Each sprung road wheel of a tracked field robot trails on an arm that turns 18° as the wheel rises, and that must be stopped both there and at ride height. Measured from the pivot, where a turned steel boss of 32 mm diameter, with a 36 mm collar against the plate's outer face, carries the arm, the wheel's M12 axle lies 70 mm behind and 70 below, the 8 mm pin of a spring post 60 above, and a fixed 15 mm stop stud 54.8 behind and 2.7 below; the wheel's middle runs 56 mm outboard of the arm's, and the track passes 50 mm under the axle. Thirty a year work in mud and stones, with up to 640 N on one wheel and a spring that pulls the post rearward with 90 to 165 N.

All the points lie in one plane, so a flat plate will do: 12 mm S355, laser-cut, reamed for the spring post, and zinc-plated once the boss is welded in.

A leg 30 mm wide joins pivot and axle. The wheel stands 56 mm to one side, so 640 N loads the leg with 36 N m. Such a load lifts the arm to its stop, where the leg's 27° slope splits that into 32 N m of twist and 16 N m of bending, about 29 and 23 MPa. Bending in the plate's own plane adds under 20 MPa, and S355 carries all this easily. The leg's rounded end stays 35 mm above the track.

One stud gives both stops. The leg's upper edge meets it after 18°. A horn 16 mm wide reaches over it and comes down on it at ride height; without the horn the spring would push the wheel on downward. Round the pivot the plate widens to 48 mm, which leaves nearly 8 mm round the boss to weld to on the inner face, and 6 mm round its collar on the outer.

The model, in CadQuery:

```python
"""Swing arm."""

import math
import cadquery as cq

CLEAR = {2: 2.4, 2.2: 2.4, 2.5: 2.9, 2.9: 3.4, 3: 3.4, 4: 4.5, 5: 5.5, 6: 6.6, 8: 9, 10: 11, 12: 12.5}


def polar(r, angle, x=0, y=0):
    return x + r * math.cos(math.radians(angle)), y + r * math.sin(math.radians(angle))


def legs(wheels):
    """A band taut round wheels (x, y, r), listed anticlockwise: for each, the angle where it lands, the angle that it wraps, and the run that follows."""
    pairs = list(zip(wheels, wheels[1:] + wheels[:1]))
    leaves = [math.atan2(v - y, u - x) - math.acos((r - s) / math.hypot(u - x, v - y)) for (x, y, r), (u, v, s) in pairs]
    runs = [math.sqrt((u - x) ** 2 + (v - y) ** 2 - (r - s) ** 2) for (x, y, r), (u, v, s) in pairs]
    return [(leaves[k - 1], (leaves[k] - leaves[k - 1]) % math.tau, runs[k]) for k in range(len(wheels))]


ARM_T = 12
ARM_DROP = 70
ARM_LEVER = 60
ARM_W = 30
ARM_BOSS = 48
ARM_SWING = 18
BUSH_BORE = 15
PIVOT_D = BUSH_BORE - 0.03
BOSS_D = 32
BOSS_PLAY = 0.3
STUB_THREAD = 12
POST_PIN = 8
BUMP = polar((ARM_W + PIVOT_D) / 2, 135 - ARM_SWING, *polar(50, 225 - ARM_SWING))  # from the pivot to a second stud, the arm's bump stop
REBOUND_W = 16  # a horn on the arm comes down on the same stud, so that the spring stays taut over a ditch
REBOUND = polar((REBOUND_W + PIVOT_D) / 2, 90, *BUMP)


def band(wheels):
    """The outline round circles (x, y, r), listed anticlockwise."""
    rims = [[polar(r, math.degrees(lands + f * wrap), x, y) for f in (0, 0.5, 1)] for (x, y, r), (lands, wrap, _) in zip(wheels, legs(wheels))]
    outline = cq.Workplane("XY").moveTo(*rims[0][0])
    for rim, following in zip(rims, rims[1:] + rims[:1]):
        outline = outline.threePointArc(rim[1], rim[2]).lineTo(*following[0])
    return outline.close()


horn = (
    cq.Workplane("XY")
    .center(REBOUND[0] / 2, REBOUND[1])
    .slot2D(abs(REBOUND[0]) + REBOUND_W, REBOUND_W)
    .extrude(ARM_T)
)

holes = (
    cq.Workplane("XY")
    .circle((BOSS_D + BOSS_PLAY) / 2)
    .moveTo(-ARM_DROP, -ARM_DROP)
    .circle(CLEAR[STUB_THREAD] / 2)
    .moveTo(0, ARM_LEVER)
    .circle(POST_PIN / 2)
    .extrude(ARM_T)
)

arm = (
    band([(0, 0, ARM_W / 2), (-ARM_DROP, -ARM_DROP, ARM_W / 2)])
    .extrude(ARM_T)
    .union(band([(0, 0, ARM_BOSS / 2), (0, ARM_LEVER, 11)]).extrude(ARM_T))
    .union(horn)
    .edges("|Z")
    .filter(lambda e: abs(abs(e.Center().y - REBOUND[1]) - REBOUND_W / 2) < 0.01 and REBOUND[0] / 2 < e.Center().x < 0)
    .fillet(3)
    .cut(holes)
)

result = arm
```
